Welding wire leaves a spool on a robot and has to enter a flexible liner that leads it to the feeder. This part guides it in.

Requirements:
- Wire: coppered steel, 0.8 to 1.2 mm, pulled through whenever the robot welds. It carries welding voltage. Pulled taut, it comes off the spool at about 70 to 85° to the axis of the post's cross hole.
- Support: an insulating plastic post, Ø20 mm, with a reamed Ø8 cross hole. An M4 set screw in the post's end presses on whatever is in that hole.
- Liner: 7 mm outside, starting on the far side of the post.
- The pull of the wire must not draw the part through the post.
- It must not shave the wire's copper, and must be quick to replace when worn.
- 400 a year.

Brass is softer than the steel wire, so the nipple wears and not the wire. It is no softer than the wire's copper, though, so the coating lasts only if it runs over smooth, rounded edges. It may be metal because the post insulates it.

It is turned in one piece, 64 mm long. The middle is Ø7.95 over 20 mm, a sliding fit through the whole post, where the set screw holds it. On the spool's side a Ø10 collar follows, which runs on to the entry's end. The wire drags the nipple toward the liner, so this collar bears on the post and the screw needn't resist the pull. One screw frees it for replacement, once the liner is off.

The bore is 3.5 mm at the entry, wide enough for 1.2 mm wire with a bend in it. At 18 diameters it is too deep for one easy drilling, so it is drilled from both ends, 32 mm from each. Where two drillings of 3.5 mm meet, they leave a step that can scrape the wire, so the half on the liner's side is drilled 4 mm: the bore then only widens on the wire's way, even if the drillings miss each other by up to 0.25 mm. The liner's end is Ø7 like the liner, which leaves a wall of 1.5 mm, and its mouth is chamfered.

The taut wire bends over the entry's mouth. On an entry of Ø6, chamfers of 0.6 mm inside and outside would leave a rim only 0.05 mm wide, which can shave the wire. That is why the entry keeps the collar's Ø10, and the bore's mouth there is rounded to a radius of 3 mm and polished: the wire, at up to 85°, leaves this quarter round before its end. The round reaches out to Ø9.5, so the outer edge is rounded by only 0.2 mm.

The liner only butts against the nipple, and by itself would drop away as the robot moves. A PVC hose of 7 mm bore, 36 mm long, joins them, pushed 18 mm over each and held by a hose clip at each end. The nipple's Ø7 end stands out of the post by just these 18 mm, and the PVC keeps the welding voltage from the clips. To take the liner off, the clip next to the post is loosened.

CAD program (FreeCAD, mm):

```python
"""Guide nipple."""

import math
import FreeCAD as App
import Part
from FreeCAD import Vector

# Steps (diameter, z at their end) from z = START upward, outside and inside, with chamfered corners.
START = -28
OUTSIDE = [(7, -10), (7.95, 10), (10, 36)]  # the wire runs toward -z, where a hose joins the liner to the 7 mm end
INSIDE = [(4, 4), (3.5, 36)]
CHAMFER = 0.6
MOUTH_R, RIM_R = 3, 0.2  # the entry's mouth, which is polished, and its outer edge


def make_guide_nipple():
    """The taut wire bends over its entry, which is rounded instead of chamfered."""
    (hose_d, hose_end), (middle_d, middle_end), (outer_d, end) = OUTSIDE
    (bore_d, bore_end), (inner_d, _) = INSIDE
    hose, middle, outer = hose_d / 2, middle_d / 2, outer_d / 2
    bore, inner = bore_d / 2, inner_d / 2
    c = CHAMFER

    # Half section (r, z), down the bore and up the outside
    points = [
        (inner, end - MOUTH_R),
        (inner, bore_end + bore - inner),
        (bore, bore_end),
        (bore, START + c),
        (bore + c, START),
        (hose - c, START),
        (hose, START + c),
        (hose, hose_end),
        (middle, hose_end + middle - hose),
        (middle, middle_end),
        (outer - c, middle_end),
        (outer, middle_end + c),
        (outer, end - RIM_R),
    ]
    sides = Part.makePolygon([Vector(r, 0, z) for r, z in points])

    # Rounded entry
    k = math.sqrt(0.5)
    rim_top = Vector(outer - RIM_R, 0, end)
    mouth_top = Vector(inner + MOUTH_R, 0, end)
    rim = Part.Arc(
        Vector(outer, 0, end - RIM_R),
        Vector(outer - RIM_R + k * RIM_R, 0, end - RIM_R + k * RIM_R),
        rim_top,
    )
    mouth = Part.Arc(
        mouth_top,
        Vector(inner + MOUTH_R - k * MOUTH_R, 0, end - MOUTH_R + k * MOUTH_R),
        Vector(inner, 0, end - MOUTH_R),
    )
    top = Part.LineSegment(rim_top, mouth_top)

    profile = Part.Wire(sides.Edges + [rim.toShape(), top.toShape(), mouth.toShape()])
    return Part.Face(profile).revolve(Vector(0, 0, 0), Vector(0, 0, 1), 360)


result = make_guide_nipple()
Part.show(result)
```
